This lever props up the inner edge of a table half during play. It turns on an 8 mm pivot against a steel sheet, under a head 3.5 mm away. From the pivot, x is sideways and y up.

A sliding shoe, 4.5 mm thick, fills x = 18 to 36. Its lip starts at (18, 61) and slopes down 16° away from there. It may stand up to 8 mm lower, and brings 330 N.

Swinging 36° anticlockwise by finger must free the shoe; the shoe, coming down, must then knock the lever back. A spring's 1.4 mm wire hooks in at (-7.5, -20.7). For a stop, the sheet, 2.5 mm thick, has a 7.5 mm slot, 20 mm from the pivot, at 66° when shut.

Stay within 17.5 mm of the sheet and right of x = -33. Dry rooms. 40,000 a year of this hand.

Steps, stop and finger grip in one piece suit a moulding, and 330 N suits PA6-GF30.

Five steps, each 2 mm nearer the pivot than the last, take up the 8 mm. Every step is square to the line to the pivot, so the load pushes at the pivot and doesn't swing the lever. The narrowest step is 3.6 mm wide: 330/(3.6 x 4.5) = 20 MPa.

The lever is 3 mm thick, which leaves 0.5 mm under the pivot's head. Only the tip is 6 mm, to stand under the shoe's full thickness. A 3 mm fin along the lever, 13 mm high, gives the finger a hold and stays below 17.5 mm.

The tail reaches 44 mm below the pivot. Shut, it is clear of the shoe; swung open, its end lies in the shoe's path and gets knocked back. A 5 mm peg on the back, 2.5 mm long, runs in the slot and stops both ends of the swing.

The part in OpenSCAD (millimetres):

```openscad
/* Pawl. Play lock: one of its steps, each square to the pivot, stands under the shoe's lip. Origin: the pivot. */

$fn = 96;

EPS = 0.01;
TABLE_H = 760;
DRAFT = 1;
WALL = 2.5;
BIG_PIN = 8;
BIG_HOLE = BIG_PIN + 0.3;
BOARD_T = 12;
RAIL_H = 30;
UNDER_Z = TABLE_H - BOARD_T;
PIVOT_Z = UNDER_Z - RAIL_H / 2;
SHOE_Y = 60;
SHOE_LIP = 26;
SHOE_HEAD_W = 18;
LEVER_T = 3;
LEVER_HUB = 11;
PAWL_Y = 33;
PAWL_Z = 646;
PAWL_T = 6;
PAWL_PLAY = 0.5;
PAWL_PEG = 20;
PEG_D = 5;
// take up 8 mm of uneven floor and pivot play
PAWL_STEPS = 5;
STEP_RISE = 2;
STEP_TURN = 3.7;
PAWL_HOLE = [22, -110];
PAWL_TAIL = [[-17, -24, 4], [-6, -44, 4], [3.5, -44, 3]];
SPRING_HOLE = 3;
FIN_W = 3;
FIN_H = 13;

function polar(radius, angle) = radius * [cos(angle), sin(angle)];

function heading(start, end) = atan2(end.y - start.y, end.x - start.x);

function unit(v) = v / norm(v);

function left(v) = [-v.y, v.x];

// The points of corner p between a and b, its walls moved inwards by inset.
function corner(a, p, b, radius, inset) =
    let (
        u = unit(p - a),
        v = unit(b - p),
        turn = atan2(cross(u, v), u * v),
        mitre = (left(u) + left(v)) / (1 + u * v)
    )
    turn > 0 && radius == 0
        ? [p + inset * mitre]
        : let (
            bend = sign(turn) * max(radius, EPS),
            n = radius > 0 ? ceil(abs(turn) * $fn / 360) : 4,
            start = heading(a, p) + 90
        )
        [for (i = [0:n]) p + bend * mitre - polar(bend - inset, start + turn * i / n)];

// A counterclockwise polygon; a corner's third number is its radius.
function profile(corners, inset = 0) =
    let (
        n = len(corners),
        points = [for (c = corners) [c[0], c[1]]]
    )
    [
        for (i = [0:n - 1])
            let (radius = len(corners[i]) == 3 ? corners[i][2] : 0)
            for (point = corner(points[(i + n - 1) % n], points[i], points[(i + 1) % n], radius, inset))
                point
    ];

// A profile extruded with draft; a positive taper narrows it.
module drafted(corners, height, taper) {
    bottom = profile(corners);
    top = profile(corners, height * tan(taper));
    n = len(bottom);
    polyhedron(
        points = concat(
            [for (p = bottom) [p.x, p.y, 0]],
            [for (p = top) [p.x, p.y, height]]
        ),
        faces = concat(
            [[for (i = [0:n - 1]) i]],
            [[for (i = [n - 1:-1:0]) n + i]],
            [for (i = [0:n - 1]) [i, n + i, n + (i + 1) % n]],
            [for (i = [0:n - 1]) [i, n + (i + 1) % n, (i + 1) % n]]
        ),
        convexity = 6
    );
}

PAWL_AT = [PAWL_Y, PAWL_Z];
LIP_AT = [SHOE_Y - SHOE_HEAD_W / 2, PIVOT_Z - SHOE_LIP];
PAWL_AIM = heading(PAWL_AT, LIP_AT);
PAWL_L = norm(LIP_AT - PAWL_AT) - PAWL_PLAY;
PAWL_MIDDLE = PAWL_AIM - 2 * STEP_TURN;

steps = [
    for (k = [PAWL_STEPS - 1:-1:0])
        for (edge = [1, k > 0 ? 0 : -1])
            polar(PAWL_L - k * STEP_RISE, PAWL_AIM - (k + edge) * STEP_TURN)
];
rim = [
    for (k = [PAWL_STEPS + 2, -3])
        polar(PAWL_L - 4 - k * STEP_RISE, PAWL_AIM - k * STEP_TURN)
];

module pawl() {
    drafted(
        concat([[LEVER_HUB, 0, 20]], steps, [[-LEVER_HUB, 0, 20]], PAWL_TAIL),
        PAWL_T,
        DRAFT
    );
}

// only the tip keeps the full thickness
module relief() {
    translate([0, 0, LEVER_T])
        drafted(
            concat(rim, [[-PAWL_L, PAWL_L], [-PAWL_L, -PAWL_L], [PAWL_L, -PAWL_L]]),
            PAWL_T,
            -DRAFT
        );
}

// finger fin
module fin() {
    reach = (PAWL_L - 20 - FIN_W) / 2;
    rotate(PAWL_MIDDLE)
        translate([PAWL_L / 2 + 4, 0, LEVER_T - EPS])
            hull()
                for (x = [-reach, reach])
                    translate([x, 0, 0])
                        cylinder(h = FIN_H + EPS, r1 = FIN_W / 2, r2 = FIN_W / 2 - FIN_H * tan(DRAFT));
}

module peg() {
    translate(concat(polar(PAWL_PEG, PAWL_MIDDLE), [-WALL]))
        cylinder(h = WALL + EPS, d = PEG_D);
}

module holes() {
    translate([0, 0, -EPS]) {
        cylinder(h = LEVER_T + 2 * EPS, d = BIG_HOLE);
        translate(concat(polar(PAWL_HOLE[0], PAWL_HOLE[1]), [0]))
            cylinder(h = LEVER_T + 2 * EPS, d = SPRING_HOLE);
    }
}

difference() {
    union() {
        difference() {
            pawl();
            relief();
        }
        fin();
        peg();
    }
    holes();
}
```
